- Former for one phase coil of a 15 mm stepper motor; it also holds two terminal pins. 400,000 a year.
- Datum: the steel shell's inner floor, on its axis; x toward the terminals.
- Shell: 14 mm inside, 0.5 mm corner radius at the floor. A pole plate closes it 3.9 mm above the floor.
- Poles: they fill the bore out to radius 4.2, with 0.4 mm bend radii at both ends.
- Winding: 150 turns of 0.17 mm enamelled wire, as much copper room as possible.
- Way out: an opening 7.2 mm wide, from 2.1 mm up to the rim at 4.4. The pole plate is cut off at x = 5.9.
- Pins: 0.4 mm square, 3.2 mm long, ends at x = 9.5, at y = 2.4 and −0.8, 3.9 mm above the floor.
- Circuit board: its underside is at x = 8.3, on the pins.
- No rattle after closing. Insulation class E.

Every tenth of plastic costs copper, so the spool's walls are 0.5 mm, thin but mouldable in PA6 (which stands here for a PA66 of insulation class B). That leaves a room 2.8 mm wide between a 9.5 mm core and 13.9 mm flanges. With the wire built to 13.8 mm, copper fills 150 × 0.0227 / (2.8 × 2.15) = 57% of it.

- The 8.5 mm bore clears the poles by 0.05 mm. Its ends have 0.3 mm chamfers; a square corner would hit the pole bends. A 0.2 mm chamfer clears the shell's corner.
- Three small cones under the spool stand 0.14 mm high in a 0.1 mm gap. They crush as the shell is closed and stop any rattle.
- The terminal block is 7.1 mm wide and stays behind the flange's inner face, out of the winding wire's way.
- Round 0.48 mm holes take the square pins 1.5 mm deep; the corners, 0.57 mm across, bite in.
- Two standoffs reach x = 8.3 and seat the board clear of the wire wraps.
- Slides in the mould form the winding room and the pin holes.

The part in OpenSCAD (millimetres):

```openscad
// Bobbin. z = 0 is the outside of the can's bottom, 0.5 below the brief's datum, the inner floor.
// The can is the brief's steel shell, the yoke its pole plate.

$fn = 96;

CAN_L = 4.9;
IRON = 0.5;
YOKE_FLAT = 5.9;
BOBBIN_BORE = 8.5;
BOBBIN_D = 13.9;
BOBBIN_WALL = 0.5;
BOBBIN_Z = 0.6;
CRUSH_H = 0.14;
BLOCK_W = 7.1;
BLOCK_X = 7.8;
STANDOFF_W = 1.4;
PIN_L = 3.2;
PIN_X = 6.3;
PIN_Z = 4.4;
PIN_PITCH = 1.6;
PIN_HOLE_D = 0.48;
BOARD_Y = 8.3;
PIN_Y = [1.5 * PIN_PITCH, -0.5 * PIN_PITCH];  // the other phase's bobbin, the same part turned over, has its pins in the gaps of this row
COIL_Z = [BOBBIN_Z + BOBBIN_WALL, CAN_L - IRON - BOBBIN_WALL];

block_x = YOKE_FLAT + 0.1;
block_h = CAN_L - COIL_Z[1];
bore_chamfer = 0.3;
rim_chamfer = 0.2;  // clears the can's corner
eps = 0.01;

module spool() {
    r_in = BOBBIN_BORE / 2;
    r_coil = r_in + BOBBIN_WALL;
    r_out = BOBBIN_D / 2;
    top = CAN_L - IRON;
    rotate_extrude()
        polygon([
            [r_in, BOBBIN_Z + bore_chamfer],
            [r_in + bore_chamfer, BOBBIN_Z],
            [r_out - rim_chamfer, BOBBIN_Z],
            [r_out, BOBBIN_Z + rim_chamfer],
            [r_out, COIL_Z[0]],
            [r_coil, COIL_Z[0]],
            [r_coil, COIL_Z[1]],
            [r_out, COIL_Z[1]],
            [r_out, top],
            [r_in + bore_chamfer, top],
            [r_in, top - bore_chamfer]
        ]);
}

// crushed on the can's floor as the yoke is pressed in
module crush_cone() {
    r1 = 0.15;
    r2 = 0.3;
    // runs on into the flange at the same slope
    cylinder(h = CRUSH_H + eps, r1 = r1, r2 = r2 + eps * (r2 - r1) / CRUSH_H);
}

module terminal_block() {
    // the block stays behind the flange's inner face, out of the wire's way
    translate([block_x, -BLOCK_W / 2, COIL_Z[1]])
        cube([BLOCK_X - block_x, BLOCK_W, block_h]);
    // seats for the board, beside the wire wraps
    for (y = PIN_Y)
        translate([block_x, -y - STANDOFF_W / 2, COIL_Z[1]])
            cube([BOARD_Y - block_x, STANDOFF_W, block_h]);
}

// spool with a terminal block
difference() {
    union() {
        spool();
        for (a = [0, 120, 240])
            rotate([0, 0, a])
                translate([(BOBBIN_BORE + BOBBIN_D) / 4, 0, BOBBIN_Z - CRUSH_H])
                    crush_cone();
        terminal_block();
    }
    for (y = PIN_Y)
        translate([PIN_X, y, PIN_Z])
            rotate([0, 90, 0])
                cylinder(h = PIN_L, d = PIN_HOLE_D);
}
```
